This closure seals a reusable glass laboratory bottle, full and upside down, under 230 mm of water. A wet hand must manage it: 2.5 N m to close, 3 N m at most, and off within 4 turns.

All heights are from the glass rim. The neck has a GL45 × 4 thread, 45 mm nominal, from 5 to 19 mm below. The bore is 30 ±0.3 mm with a 1.2 mm rounding at the mouth, and is never ground. The rim is flat from 32.4 to 37.4 mm diameter. A pouring ring on the neck occupies 38 to 42 mm diameter, up to 1 mm above the rim. A bead on the neck begins about 21 mm below, so end above it.

Loosened by no more than one turn, the cap must vent in steam at 121 °C. It also sees ethanol, bleach, the sample and −40 to 140 °C, heated only when loosened. No separate seal that could get lost. We make 1,000,000 a year.

One piece of polypropylene does both jobs, closing and sealing, and survives steam and cleaning. It is injection-moulded on a core that unscrews.

A straight plug would be squeezed unevenly by a bore that varies by 0.15 mm a side. A 25° conical lip instead wedges into the mouth until the torque stops it. A press of 0.25 mm a side takes 0.54 mm of travel, or 48° of turning. A seat ring 0.7 mm above the rim protects the lip from overtightening, and the widest bore uses only 0.32 mm of that gap. Half a turn lifts the cap by 2 mm and opens the vent.

The cap is 54 mm across and 25 mm high, with 38 ribs for wet fingers. Its skirt ends 20 mm below the rim, clear of the bead. The roof is 2 mm thick, with the gate sunk in a dimple. Twelve pockets core out the thick lower band and stop the cap turning while the core unscrews.

The model, in build123d:

```python
"""Screw cap, upright, with z = 0 at the foot of the skirt and the glass rim at z = 20 (RIM_Z).

THREAD_FROM, BOTTLE_H and CAP_Z are heights above the foot of the bottle.
The thread is drawn plain at 45 mm. The cap's is 45.3 and the neck's 44.7, and a loosened cap vents through that play.
"""

from math import cos, radians, sin, tan
from build123d import *

THREAD_R = 22.5
THREAD_FROM = 206
BOTTLE_H = 225
BORE_R, MOUTH_ROUND = 15, 1.2  # GL45 bore, formed by the plunger and gauged to 30 +-0.3
LIP_R = 19.3
CAP_Z, CAP_H, CAP_ROUND, BAND_R, BAND_H, DRAFT_ANGLE = 205, 25, 2.5, 27, 5.5, 1
RIBS, RIB_R, RIB_ROUND, FLUTE_R, FLUTE_DEPTH = 38, 26, 0.8, 1.6, 1
ROOF, LEAD_IN, CAP_THREAD_TO = 2, 0.5, 18
SEAT_R, SEAT_W, SEAT_GAP, ROOT_ROUND = 17, 1.2, 0.7, 0.5
SEAL_L, SEAL_TIP, SEAL_ANGLE, SEAL_PRESS = 1.8, 0.35, radians(25), 0.25
POCKETS, POCKET_R, POCKET_W, POCKET_ARC, POCKET_DEPTH = 12, 24.8, 1.6, 22, 3.5
DIMPLE_R, DIMPLE_FLAT_R, DIMPLE_DEPTH, GATE_R = 3, 2, 0.5, 0.7
DRAFT = tan(radians(DRAFT_ANGLE))
CEILING, RIM_Z = CAP_H - ROOF, BOTTLE_H - CAP_Z


def half_section(points):
    """A face through (r, z) points in the XZ plane; a third number rounds that corner."""
    with BuildSketch(Plane.XZ) as profile:
        Polygon(*[p[:2] for p in points], align=None)
        for r, z, radius in (p for p in points if len(p) == 3):
            fillet(profile.vertices().sort_by_distance((r, z))[0], radius)
    return profile.sketch


seal_r, seal_depth = BORE_R + MOUTH_ROUND * (1 - cos(SEAL_ANGLE)) + SEAL_PRESS, MOUTH_ROUND * (1 - sin(SEAL_ANGLE))
root_r = seal_r + seal_depth * tan(SEAL_ANGLE)
tip_r, tip_z, seat_z = root_r - SEAL_L * tan(SEAL_ANGLE), RIM_Z - SEAL_L, RIM_Z + SEAT_GAP
lean = (CEILING - RIM_Z) * DRAFT
with BuildPart() as cap:
    # ribbed grip, rounded at the top
    with BuildSketch(Plane.XY.offset(BAND_H)) as grip:
        Circle(RIB_R)
        with PolarLocations(RIB_R - FLUTE_DEPTH + FLUTE_R, RIBS):
            Circle(FLUTE_R, mode=Mode.SUBTRACT)
        fillet(grip.vertices(), RIB_ROUND)
    extrude(amount=CAP_H - BAND_H)
    draft(cap.faces().filter_by(GeomType.CYLINDER), Plane.XY.offset(BAND_H), DRAFT_ANGLE)
    revolve(half_section([(0, 0), (BAND_R, 0), (RIB_R, CAP_H, CAP_ROUND), (0, CAP_H)]), Axis.Z, mode=Mode.INTERSECT)
    # smooth band
    revolve(half_section([(0, 0), (BAND_R, 0), (BAND_R - BAND_H * DRAFT, BAND_H, 0.6), (0, BAND_H)]), Axis.Z)
    # room with the GL45 thread, and a swelling under the gate
    revolve(half_section([
        (0, 0), (THREAD_R + LEAD_IN, 0), (THREAD_R, THREAD_FROM - CAP_Z), (THREAD_R, CAP_THREAD_TO),
        (THREAD_R - (CEILING - CAP_THREAD_TO) * DRAFT, CEILING, 1), (DIMPLE_R, CEILING),
        (DIMPLE_FLAT_R, CEILING - DIMPLE_DEPTH), (0, CEILING - DIMPLE_DEPTH)]), Axis.Z, mode=Mode.SUBTRACT)
    # conical lip, drawn free: the closing torque wedges it SEAL_PRESS into the mouth, whatever the bore
    revolve(half_section([
        (tip_r - SEAL_TIP, tip_z, 0.15), (tip_r, tip_z, 0.25), (root_r, RIM_Z), (root_r + lean, CEILING),
        (tip_r - SEAL_TIP - (CEILING - tip_z) * DRAFT, CEILING)]), Axis.Z)
    # seat that guards the lip against overtightening; its gap is the travel left for a wide bore
    revolve(half_section([
        (SEAT_R, seat_z), (SEAT_R + SEAT_W, seat_z), (SEAT_R + SEAT_W + lean, CEILING), (SEAT_R - lean, CEILING)]), Axis.Z)
    ceiling = cap.edges().filter_by_position(Axis.Z, CEILING - 0.01, CEILING + 0.01).filter_by(GeomType.CIRCLE)
    fillet([edge for edge in ceiling if DIMPLE_R + 1 < edge.radius < LIP_R], ROOT_ROUND)
    # dimple round the gate
    revolve(half_section([
        (GATE_R + 0.1, CAP_H - DIMPLE_DEPTH), (DIMPLE_FLAT_R, CAP_H - DIMPLE_DEPTH), (DIMPLE_R, CAP_H), (GATE_R, CAP_H)]),
        Axis.Z, mode=Mode.SUBTRACT)
    # pockets that core out the band and hold the cap on the mould's standing plate while the core unscrews
    with BuildSketch():
        with PolarLocations(0, POCKETS):
            SlotArc(Edge.make_circle(POCKET_R, start_angle=0, end_angle=POCKET_ARC), POCKET_W)
    extrude(amount=POCKET_DEPTH, taper=DRAFT_ANGLE, mode=Mode.SUBTRACT)

result = cap.part
```
